- Holds a robot vacuum's brush roller in its housing from below. The owner takes it off by hand to clear hair.
- Datum: on the floor under the roller's axis; x along the roller, y back, z up.
- Roller: 35.4 mm across, axis at z = 17.7, from x = −90 to 80. It must reach the floor.
- Housing: flat underside at z = 5.2. Its removable bearing block, at x = −101.5 to −94.5, needs holding up.
- Catch ledges, 9 mm wide, with tops at z = 10.5: at x = −49.5 and 39.5 with their edge at y = 31, caught from behind; at x = ±40 with their edge at y = −22.8, caught from the front. Behind the first two the housing is cut away, 21 mm wide.
- Opening in the robot's belly, whose face is at z = 10: x = ±107.5, y = −23 to 36.5; from there back to y = 41 only x = −94 to 83. Its front corner at −x is cut off by about 12 x 7 mm. At x = ±40 a notch, 13 mm wide, reaches forward to y = −26.
- A rubber strip 0.8 mm thick and 168.4 mm long is bonded along the back of the mouth, sloping forward and down at 45°.
- Slides over floors and carpet edges with the housing.
- 200,000 a year.

Only 5.2 mm lies between housing and floor, so the cover is a 2 mm ABS plate with its face at z = 3.2. Small raised pads, 0.6 mm high, take the rubbing. The mouth is 170.8 x 26.8 mm, which lets the roller through with 0.4 mm at each end.

The plate runs on under the bearing block and so traps it. Four snap arms, 8 mm wide, hook over the ledges. The two at the back are the latches, with thumb ribs beside them.

The windows that form the latches' barbs are 4.2 mm wide and the housing closes them 2 mm up, so no finger gets in there to draw a barb back. Each latch therefore has a tongue 8 mm wide and 6.5 mm long, from the foot of its arm to the plate's back edge, with a slot on each side that is open to that edge. Its top lies 4.8 mm below the belly, which lets a fingernail over its end. Pulled down, the tongue twists the 1.3 mm strip under the arm and swings the barb back.

The barb must move 0.65 mm, 6.35 mm above the strip's middle. That is a turn of 0.65 / 6.35 = 0.102 rad, and the tongue's end goes down by 7.15 x 0.102 = 0.7 mm. The strip is free for 6 mm on each side of the arm, so it shears by at most 1.3 x 0.102 / 6 = 2.2%. With a shear modulus of about 850 MPa for ABS it resists with 2 x 0.2 x 2 x 1.3³ x 850 x 0.102 / 6 = 25 N mm, which takes a pull of about 4 N. Each opening repeats this twist, so the strips belong in the arms' life test.

The housing floats, and sinks into a robot that lies on its back; the belly's edge then bars the way to the tongues. So the instructions have the owner hold the robot on edge, with its belly leaning down.

The arms are short. Bending 1.3 mm of thickness by 0.65 mm over 5.35 mm strains the root by 1.5 x 1.3 x 0.65 / 5.35² = 4.4% if the plate doesn't give. That is high for repeated opening, so their life must be tested.

A 45° bevel behind the mouth seats the rubber strip. Four small teeth stand at the mouth's front edge.

The part in CadQuery (millimetres):

```python
"""Roller cover. The origin is on the floor, 18 behind the roller's axis: y here is the brief's y less 18."""

import math
import cadquery as cq

DRAFT = 0.6
BELLY = 10
ROLLER = (-18, 17.7)
CHAMBER_R = 18.8
HOUSING_LOW = 5.2
HOUSING_END = 21
MOUTH, ROLLER_COVER, COVER_LOW, COVER_STEP = (-90, 80, -31.5, -5.5), (-105.5, 105.5, -39, 21), 3.2, (-92, 81, 16.5)
COVER_TEETH, COVER_PADS, COVER_LATCHES = (-58, -22.5, 13, 48.5), (-70, -29.5, 19.5, 60), (-49.5, 39.5)
COVER_T = HOUSING_LOW - COVER_LOW


def level(z):
    return cq.Workplane("XY", origin=(0, 0, z))


def roller_cover_plate():
    (x0, x1, y0, y1), (u0, u1, v) = ROLLER_COVER, COVER_STEP
    return (
        level(COVER_LOW)
        .polyline([(x0, v), (x0, y0 + 7), (x0 + 12, y0), (x1, y0), (x1, v), (u1, v), (u1, y1), (u0, y1), (u0, v)])
        .close()
        .extrude(COVER_T)
        .edges("|Z and <Y").edges("<X").fillet(3)
        .edges("|Z and <X").edges("<Y").fillet(3)
        .edges("|Z and <X").edges(">Y").fillet(2)
        .edges("|Z and >X").fillet(2)
        .edges("|Z and >Y").fillet(1)
    )


CATCH_Z = 10.5
CATCH_W = 8
CATCHES = [(x, HOUSING_END - 8, -1) for x in COVER_LATCHES] + [(x, ROLLER[0] - CHAMBER_R - 4, 1) for x in (-40, 40)]  # x, the edge that the barb takes, and the way it points


def catch_arm(x, edge, way):
    barb = (
        cq.Workplane("YZ", origin=(x - CATCH_W / 2, 0, 0))
        .polyline([
            (edge - way * 1.5, HOUSING_LOW), (edge - way * 0.2, HOUSING_LOW),
            (edge - way * 0.2, CATCH_Z + 0.05), (edge + way * 0.65, CATCH_Z + 0.05),
            (edge + way * 0.65, CATCH_Z + 0.6), (edge - way * 0.4, CATCH_Z + 2.6), (edge - way * 1.2, CATCH_Z + 2.6),
        ])
        .close()
        .extrude(CATCH_W)
    )
    drafted = level(HOUSING_LOW).center(x, edge).rect(CATCH_W, 6).extrude(CATCH_Z + 3 - HOUSING_LOW, taper=DRAFT)
    return barb.intersect(drafted)


def catch_window(x, edge, way):
    half = 10.2 if way < 0 else 4.2
    y0, y1 = sorted((edge - way * 0.2, edge + way * (4 if way < 0 else 1.2)))
    height = CATCH_Z + 0.05
    grow = height * math.tan(math.radians(DRAFT))
    return (
        cq.Workplane("XY")
        .center(x, (y0 + y1) / 2)
        .rect(2 * (half + grow), y1 - y0 + 2 * grow)
        .extrude(height, taper=DRAFT)
    )


def make_roller_cover():
    tabs = level(COVER_LOW).pushPoints([(x, edge + 0.75) for x, edge, _ in CATCHES[2:]]).rect(12, 4.5).extrude(COVER_T)
    mouth = (
        level(COVER_LOW)
        .center((MOUTH[0] + MOUTH[1]) / 2, (MOUTH[2] + MOUTH[3]) / 2)
        .rect(MOUTH[1] - MOUTH[0] + 0.8, MOUTH[3] - MOUTH[2] + 0.8)
        .extrude(COVER_T)
        .edges("|Z").fillet(0.9)
    )
    # the squeegee's seat
    seat = (
        cq.Workplane("YZ", origin=(MOUTH[0] + 0.6, 0, 0))
        .polyline([(MOUTH[3], HOUSING_LOW - 2), (MOUTH[3] + 2, HOUSING_LOW), (MOUTH[3], HOUSING_LOW)])
        .close()
        .extrude(MOUTH[1] - MOUTH[0] - 1.2)
    )
    part = roller_cover_plate().union(tabs).cut(mouth).cut(seat)

    teeth = (
        level(COVER_LOW - 0.6)
        .pushPoints([(x, MOUTH[2] - 1.6) for x in COVER_TEETH])
        .rect(7, 5.8)
        .extrude(1.8)
        .edges("|Z").fillet(1)
    )
    pads = (
        level(COVER_LOW - 0.6)
        .pushPoints([(x, 5.5) for x in COVER_PADS])
        .rect(8, 5)
        .extrude(0.6)
        .edges("|Z").fillet(1.2)
    )
    # thumb ribs beside the latches
    ribs = (
        level(COVER_LOW - 0.4)
        .pushPoints([(x - math.copysign(13.5, x), 10.5 + 2 * k) for x in COVER_LATCHES for k in range(5)])
        .rect(5, 1)
        .extrude(0.4)
    )
    y0, y1 = ROLLER_COVER[2] + 8, COVER_STEP[2] - 2
    lips = (
        level(HOUSING_LOW)
        .pushPoints([(x, (y0 + y1) / 2) for x in (ROLLER_COVER[0] + 0.65, ROLLER_COVER[1] - 0.65)])
        .rect(1.3, y1 - y0)
        .extrude(BELLY + 1 - HOUSING_LOW, taper=DRAFT)
    )
    part = part.union(teeth).union(pads).union(ribs).union(lips)

    # four snap arms; through the windows under them the tool forms their barbs
    for catch in CATCHES:
        part = part.union(catch_arm(*catch))
    for catch in CATCHES:
        part = part.cut(catch_window(*catch))

    # slots that free a tongue behind each latch; pulled down, it swings the barb back
    slot_y0, slot_y1 = HOUSING_END - 6.5, HOUSING_END + 1
    slots = (
        level(COVER_LOW)
        .pushPoints([(x + s * (CATCH_W / 2 + 10) / 2, (slot_y0 + slot_y1) / 2) for x in COVER_LATCHES for s in (1, -1)])
        .rect(10 - CATCH_W / 2, slot_y1 - slot_y0)
        .extrude(COVER_T)
        .edges("|Z").fillet(0.5)
    )
    return part.cut(slots)


result = make_roller_cover()
```
